- Guards a servo's lead where it leaves the case, against pulling and sharp bends.
- Lead: three PVC cores side by side, 3.6 × 1.2 mm.
- Datum: the case's outer face, at the lead's centre. The wall is 1.5 mm thick, with an opening 5.2 wide and 2.4 high, centred on the lead. The opening is a notch, closed from below by a cover at assembly.
- Inside: a circuit board begins 3.7 mm behind the outer face; the floor is 2.2 mm below the lead's centre.
- Outside: no more than 1.5 mm above the lead's centre and 6 mm long, so that the servo still tilts into its chassis.
- A 20 N tug must not reach the solder joints.
- Dry use, 200,000 a year.

Because the notch is open until the cover goes on, the relief can be wider than the opening on both sides of the wall and still be laid straight in. So I mould it over the lead in soft TPE, with a neck of 5.2 × 2.4 mm that fills the opening.

Behind the wall sits a flange of 6.6 × 3.8 mm, 0.9 thick. It bears on about 6.6 × 3.8 − 5.2 × 2.4 = 12.6 mm², so a 20 N tug presses it with 1.6 MPa. The rest depends on the bond to the PVC, which a pull test has to prove. The flange ends 1.3 mm short of the board.

Outside, a sleeve 5 mm long spreads the bend. It starts at 6.2 × 2.6 mm, narrows by 1° a side and has a rounded end. With 0.7 mm of TPE above the cores it stays 1.3 mm over the lead's centre, inside the height allowed.

CAD program (CadQuery, mm):

```python
"""Strain relief. Moulded over the lead, to which it bonds. The case's outer face lies at x = 0."""

import cadquery as cq

CORNER_R = 0.6
EDGE_R = 0.3
TOP_DRAFT = 1
END_WALL = 1.5
LEAD_D = 1.2
RELIEF_SLEEVE, RELIEF_L = (6.2, 2.6), 5
RELIEF_NECK, RELIEF_FLANGE, RELIEF_FLANGE_SIZE = (5.2, 2.4), 0.9, (6.6, 3.8)


def lead_ribbon(length):
    """A straight length of the three-core lead, along x to both sides of the origin."""
    return cq.Workplane("YZ").slot2D(3 * LEAD_D, LEAD_D).extrude(length / 2, both=True)


sleeve_profile = cq.Sketch().rect(*RELIEF_SLEEVE).vertices().fillet(1.5 * CORNER_R).reset()
sleeve = (
    cq.Workplane("YZ")
    .placeSketch(sleeve_profile)
    .extrude(RELIEF_L, taper=TOP_DRAFT)
    .faces(">X")
    .edges()
    .fillet(EDGE_R)
)

# the neck in the notch
neck = cq.Workplane("YZ").rect(*RELIEF_NECK).extrude(-END_WALL)

# the flange inside
flange = (
    cq.Workplane("YZ", origin=(-END_WALL, 0, 0))
    .rect(*RELIEF_FLANGE_SIZE)
    .extrude(-RELIEF_FLANGE)
    .edges("|X")
    .fillet(CORNER_R)
)

result = sleeve.union(neck).union(flange).cut(lead_ribbon(4 * RELIEF_L))
```
